A 5.2 kg battery slides into an indoor robot from the rear until it meets a stop. Something must then keep it from sliding back, and come off by hand, without tools, when the battery is changed.

Measure from the middle of the battery's rear face, at the top of the 6 mm steel floor plate; y points forward.
- The battery is 126 mm wide. Its underside lies 8 mm above the plate.
- Fuse caps on its rear face begin 38 mm above the plate and must stay in reach.
- The plate has two M4 threads at x = ±20, y = -17.
- About 45 mm behind the battery is free.
- Load: 150 N rearward, for a knock of three times gravity.

We need 150 a year.

An angle is enough: its foot is held down on the plate and its upright leg stands against the battery. It is laser cut from 3 mm DC01 steel, bent once and zinc plated.

The leg is 26 mm high. It laps the battery by 18 mm and ends 12 mm below the fuse caps. If the whole 150 N acts at its top edge, the bend sees 3.9 Nm, and a width of 70 mm keeps that to 37 MPa.

The foot runs 26 mm back, 9 mm past the threads, so that it bears on the plate behind the screws when the battery pushes. Two 4.5 mm holes take knurled thumb screws. With the screws 17 mm behind the battery, a 16 mm knob clears the leg by 6 mm and there is room for fingers.

The model, in OpenSCAD:

```openscad
/* Battery keeper. */

$fn = 96;

KEEPER = [70, 26, 26];  // the angle that holds it in
KEEPER_T = 3;
KEEPER_SCREWS = [20, 17];
SIDES = [1, -1];
eps = 0.01;

width = KEEPER[0];
length = KEEPER[1];
height = KEEPER[2];

// A cutter up through a sheet that lies on z = 0.
module bore(d, depth) {
    translate([0, 0, -eps])
        cylinder(d = d, h = depth + 2 * eps);
}

function arc(centre, r, from, to, steps = $fn / 4) =
    [for (i = [0 : steps])
        let (a = from + (to - from) * i / steps)
        centre + r * [cos(a), sin(a)]];

// The section of a sheet bent square with an inside radius of one thickness.
module bent(length, height, thickness) {
    centre = [-2 * thickness, 2 * thickness];
    polygon(concat(
        [[-length, 0]],
        arc(centre, 2 * thickness, -90, 0),
        [[0, height], [-thickness, height]],
        arc(centre, thickness, 0, -90),
        [[-length, thickness]]
    ));
}

module keeper() {
    difference() {
        translate([-width / 2, 0, 0])
            rotate([90, 0, 90])
                linear_extrude(width)
                    bent(length, height, KEEPER_T);
        for (s = SIDES)
            translate([s * KEEPER_SCREWS[0], -KEEPER_SCREWS[1], 0])
                bore(4.5, KEEPER_T);
    }
}

keeper();
```
